- Gives the passenger of an off-road utility vehicle something to hold while climbing in and on rough ground.
- Mates with the inner face of the cab's front pillar, a steel box 60 mm wide on that face with a 2.5 mm wall. The handle's middle is 1,550 mm above the ground and lies on the face's centre line.
- A gloved hand must close round it.
- It may stand at most 80 mm into the cab.
- Load: 900 N, a person's whole weight, in any direction.
- Outdoors, in rain and mud.
- 20 a year.

The simplest strong grip is a bent bar with both ends welded to the pillar. I use 16 mm solid S235, which has no open end to seal and bends on the tube bender.

The legs are 200 mm apart and the grip's centre line stands 55 mm off the pillar. That leaves 47 mm for a gloved hand and ends 63 mm into the cab. Both bends have a 24 mm centre-line radius, one and a half times the bar, so 152 mm of the grip stays straight.

Treated as a beam on two supports, the grip sees 900 N × 200 mm / 4 = 45 N·m. With a section modulus of 402 mm³ that is 112 MPa, under half the yield. A pull along the pillar puts 900 × 55 / 2 = 25 N·m on each leg, or 62 MPa.

The model, in OpenSCAD:

```openscad
// Grab handle.

$fn = 96;
eps = 0.01;

GRAB_HANDLE = [[0, 0, -100], [-55, 0, -100], [-55, 0, 100], [0, 0, 100]];
size = 16;
radius = 24;

corner = GRAB_HANDLE[2];
bend_x = corner.x + radius;
bend_z = corner.z - radius;

module stock_section() {
    circle(d = size);
}

module grip() {
    translate([corner.x, 0, -bend_z - eps])
        linear_extrude(2 * (bend_z + eps))
            stock_section();
}

// The upper bend and the leg that runs from it to the wall
module arm() {
    translate([bend_x, 0, bend_z])
        rotate([90, 0, 0])
            rotate([0, 0, 90])
                rotate_extrude(angle = 90)
                    translate([radius, 0])
                        stock_section();

    translate([bend_x - eps, 0, corner.z])
        rotate([0, 90, 0])
            linear_extrude(GRAB_HANDLE[3].x - bend_x + eps)
                stock_section();
}

union() {
    grip();
    arm();
    mirror([0, 0, 1]) arm();
}
```
